Close the top of a small lamp case on a robotic mower. Each mower has four lamps, two of which shine up through this part, so we need 16,000 a year.

Datum: the case's underside, Z up; X along the light of the headlamps, mm. The polycarbonate case ends at Z 6.9. There its outline is a flat D, from X -24 to -2.5 and about 51 wide, with a block 8 wide that goes on to X -28.5 over the cable's seal.

Inside lies a circuit board, its top at Z 3.1, on two pegs at X -14.5, Y ±17. The pegs are 3 mm across and end at Z 4.1. Nothing else holds the board down, and it must not rattle.

The lamp takes about 1 W. It sits outdoors under the covers, gets hosed (IPX5), and is never opened.

The lamp is never opened, so I weld the cap on by ultrasound and save a seal and screws. That asks for the case's own material, polycarbonate, which in clear also passes the light of the two lamps that shine up. It comes from a polished tool.

The cap is a flat plate, 1.5 mm thick. It follows the case's outline at the rim, with the block over the cable's seal, so that the two edges lie flush.

Flat on flat, a weld can't be trusted to keep a hose out, as the ultrasound has no edge to melt first. So the cap's underside has a pointed bead, 0.5 mm high and 0.6 mm wide, all round the D, above the middle of the case's 1.6 mm wall. It is drawn as moulded, and so dips into the rim; the weld melts it to a film of about 0.1 mm.

Two sleeves hang from it, 6.2 mm across. They reach down 2.3 mm, to Z 4.6, and hold the board on the case through a silicone ring over each peg. Their 3.2 mm bores slip over the last millimetre of the pegs, which centres the cap before the weld. Bores and sleeves have 1° of draft and draw with the core.

The rings are there because a 1.6 mm board varies by about 0.16 mm either way. Under sleeves that end on the board itself, a thin one rattles, and a thick one holds the cap off the rim and spoils the weld. Each ring is 3.2 mm inside, 6 mm outside and 2 mm thick, and the cap squeezes it to 1.5 mm. With a thin board and the weld's film, 0.5 - 0.16 - 0.1 = 0.24 mm of squeeze is left, so the board is always pressed.

I ask the case's designer to raise the pegs by 2 mm, from Z 4.1 to Z 6.1. Before the weld the cap stands 0.5 mm high on its bead, with the sleeves' ends at Z 5.1, and the pegs then reach 1 mm into them. After it, they end 0.8 mm under the plate.

The part in CadQuery (millimetres):

```python
"""Lamp cap. Two sleeves go over the case's pegs, and hold the board down through silicone rings."""

import math
import cadquery as cq

DRAFT = 1


def both(points):
    """The points, and the same points on the right side in the opposite order."""
    return [*points, *[(x, -y, radius) for x, y, radius in points[::-1]]]


def outline(points):
    """A closed outline through (x, y, corner radius)."""
    face = cq.Face.makeFromWires(cq.Wire.makePolygon([cq.Vector(x, y, 0) for x, y, _ in points], close=True))
    for x, y, radius in points:
        if radius:
            face = face.fillet2D(radius, [v for v in face.Vertices() if math.hypot(v.X - x, v.Y - y) < 1e-4])
    return face.outerWire()


def prism(points, z0, z1, grow, draft):
    """A plan outline, moved outward by grow, from z0 to z1; with draft it narrows toward z1."""
    plan = outline(points)
    end = grow - abs(z1 - z0) * math.tan(math.radians(draft))
    wires = [plan.offset2D(g)[0].moved(cq.Location(cq.Vector(0, 0, z))) for z, g in ((z0, grow), (z1, end))]
    return cq.Workplane(obj=cq.Solid.makeLoft(wires, True))


LAMP_PITCH = 34
BOARD_THICK = 1.6
CASE_PLAN = [(-24, 24.6, 2), (-5.2, 25.6, 2), (-2.5, 9, 60)]
CASE_FLOOR = 1.5
CASE_RIM = 6.9
CAP_THICK = 1.5
WELD_HIGH = 0.5  # the pointed bead that the ultrasound melts first
WELD_WIDE = 0.6
WELD_IN = 0.92  # from the case's plan to the middle of its wall at the rim
RING_HIGH = 1.5  # the silicone ring between board and sleeve, squeezed from 2
CASE_BOARD_X = -14.5
CASE_PEG = 3
GLAND_PLAN = [(-28.5, -4, 0), (-23, -4, 0), (-23, 4, 0), (-28.5, 4, 0)]


def case_outline(z0, z1, grow, draft=DRAFT):
    """The lamp's case in plan, with the block for the lead's seal."""
    return prism(both(CASE_PLAN), z0, z1, grow, draft).union(prism(GLAND_PLAN, z0, z1, grow, draft))


def weld_bead():
    """The bead round the D as moulded, with flanks at 30 degrees; it dips into the case's rim, and melts there."""
    tip = CASE_RIM - WELD_HIGH
    return prism(both(CASE_PLAN), CASE_RIM, tip, WELD_WIDE / 2 - WELD_IN, 30).cut(
        prism(both(CASE_PLAN), CASE_RIM, tip, -WELD_WIDE / 2 - WELD_IN, -30)
    )


def sleeve():
    """A sleeve for a peg, with draft inside and outside."""
    end = CASE_FLOOR + BOARD_THICK + RING_HIGH
    slope = (CASE_RIM - end) * math.tan(math.radians(DRAFT))
    bore = (CASE_PEG + 0.2) / 2
    return (
        cq.Workplane("XZ")
        .polyline([(bore, CASE_RIM), (6.2 / 2, CASE_RIM), (6.2 / 2 - slope, end), (bore + slope, end)])
        .close()
        .revolve(360, (0, 0, 0), (0, 1, 0))
    )


result = (
    case_outline(CASE_RIM, CASE_RIM + CAP_THICK, -0.12)
    .union(weld_bead())
    .union(sleeve().translate((CASE_BOARD_X, LAMP_PITCH / 2, 0)))
    .union(sleeve().translate((CASE_BOARD_X, -LAMP_PITCH / 2, 0)))
)
```
